Inside a robot arm's joint, five planets (17 teeth, module 1.25) circle a 23-tooth sun at 25 mm radius, and this fixed internal gear takes their reaction of up to 456 N·m, in grease. It stands in an 80 mm bore of a cast aluminium housing 92 mm across, on a shoulder with a 76 mm bore; above that shoulder the planets reach to 14.9 mm, a bearing's 76 mm outer ring rests on the gear at 16 mm, and six M3 cover screws stand on an 86 mm circle. Midway between two screws a worm lies crosswise in a 32 mm bore of the housing, its axis 47 mm from the joint's and 11.5 mm below the shoulder, 31.5 mm across at its ends, 28.5 at its waist and threaded 16 mm each way; 180 gears a year.

The ring needs 23 + 2 x 17 = 57 teeth. Their roots leave only 2.8 mm of wall inside the 80 mm bore, too little for screws or pins through the ring. Six round lugs on its outside hold it instead, midway between the cover screws. At 40 mm radius each takes 456 / 0.040 / 6 = 1.9 kN, about 40 MPa on the 3 x 16 mm that it offers to the aluminium, or 51 on the one over the worm, which is 13 mm long and finds about 12.5 mm of seat above the worm's bore. Their roots are rounded by 2.6 mm.

The length is 16 mm, so the ring covers the planets and also carries the bearing.

Under that lug's tip the worm rises 2.2 mm above the shoulder. A relief 3 mm high clears it over 25 degrees each way. The planets keep about 12 mm of tooth there.

42CrMo4 is turned, the lugs and the relief are milled, and the teeth are broached. Induction hardening then treats the teeth and leaves the lugs tough.

The model, in FreeCAD:

```python
"""Joint ring. z = 0 is the height of the worm's axis, so the housing's shoulder lies at z = 11.5; the worm is toward -y."""

import math
import FreeCAD as App
import Part
from FreeCAD import Vector

FIT = 0.05  # play of a spigot or journal
PLANET_MODULE = 1.25
PLANET_TEETH = 17
PLANET_BACKLASH = 0.06
RING_ADDENDUM = 0.85
RING_GAP = -90
JOINT_SUN = 23
RING_D, RING_SEAT, RING_LUGS, RING_LUG_D, RING_RELIEF = 80, 11.5, 6, 6, 3
ROLLER_RING_Z = 27.5


def polar(r, angle):
    return Vector(r * math.cos(math.radians(angle)), r * math.sin(math.radians(angle)), 0)


def pad(wire, start, end):
    """Extrudes a closed wire, drawn in XY, from start to end."""
    return Part.Face(wire).extrude(Vector(0, 0, end - start)).translated(Vector(0, 0, start))


def half_tooth(module, teeth, r, backlash=0):
    """The angle from the middle of a 20 degree involute tooth to its flank, at radius r."""
    pitch, pressure = module * teeth / 2, math.radians(20)
    roll = math.acos(min(pitch * math.cos(pressure) / r, 1))
    return math.degrees((math.pi * module / 2 - backlash) / (2 * pitch) + math.tan(pressure) - pressure - math.tan(roll) + roll)


def ring_teeth(sun):
    return sun + 2 * PLANET_TEETH


def ring_gaps(sun):
    """The outline of the ring gear's inside, with a gap at RING_GAP."""
    teeth = ring_teeth(sun)
    pitch = PLANET_MODULE * teeth / 2
    root, tip = pitch - RING_ADDENDUM * PLANET_MODULE, pitch + 1.25 * PLANET_MODULE

    def point(r, k, way):
        return polar(r, RING_GAP + 360 * k / teeth + way * half_tooth(PLANET_MODULE, teeth, r, -PLANET_BACKLASH))

    edges = []
    for k in range(teeth):
        middle = RING_GAP + 360 * k / teeth
        edges += [Part.Arc(point(root, k, -1), point(pitch, k, -1), point(tip, k, -1)).toShape(),
                  Part.Arc(point(tip, k, -1), polar(tip, middle), point(tip, k, 1)).toShape(),
                  Part.Arc(point(tip, k, 1), point(pitch, k, 1), point(root, k, 1)).toShape(),
                  Part.Arc(point(root, k, 1), polar(root, middle + 180 / teeth), point(root, k + 1, -1)).toShape()]
    return Part.Wire(edges)


def lugged():
    """The ring gear's outside."""
    r, lug_r, fillet = (RING_D - FIT) / 2, RING_LUG_D / 2, 2.6
    # angle from a lug's middle to the centre of its fillet
    a, b, c = r + fillet, RING_D / 2, lug_r + fillet
    swing = math.degrees(math.acos((a * a + b * b - c * c) / (2 * a * b)))

    def fillet_points(angle, way):
        """The fillet's end on the ring, its middle and its end on the lug."""
        lug, centre = polar(RING_D / 2, angle), polar(a, angle + way * swing)
        on_ring = polar(r, angle + way * swing)
        on_lug = lug + (centre - lug) * (lug_r / c)
        inward = (on_ring + on_lug) * 0.5 - centre
        return on_ring, centre + inward * (fillet / inward.Length), on_lug

    edges = []
    for k in range(RING_LUGS):
        angle = RING_GAP + 360 * k / RING_LUGS
        ring_1, middle_1, lug_1 = fillet_points(angle, -1)
        ring_2, middle_2, lug_2 = fillet_points(angle, 1)
        following = polar(r, angle + 360 / RING_LUGS - swing)
        edges += [Part.Arc(ring_1, middle_1, lug_1).toShape(),
                  Part.Arc(lug_1, polar(RING_D / 2 + lug_r, angle), lug_2).toShape(),
                  Part.Arc(lug_2, middle_2, ring_2).toShape(),
                  Part.Arc(ring_2, polar(r, angle + 180 / RING_LUGS), following).toShape()]
    return Part.Wire(edges)


pitch = 360 / ring_teeth(JOINT_SUN)
ring = pad(lugged(), RING_SEAT, ROLLER_RING_Z)
ring = ring.cut(pad(ring_gaps(JOINT_SUN), RING_SEAT, ROLLER_RING_Z))
wedge = Part.makePolygon([Vector(0, 0, 0), *(polar(RING_D, RING_GAP + way * 4 * pitch) for way in (-1, 1)), Vector(0, 0, 0)])
ring = ring.cut(pad(wedge, RING_SEAT, RING_SEAT + RING_RELIEF))  # clears the worm

result = ring
Part.show(result)
```
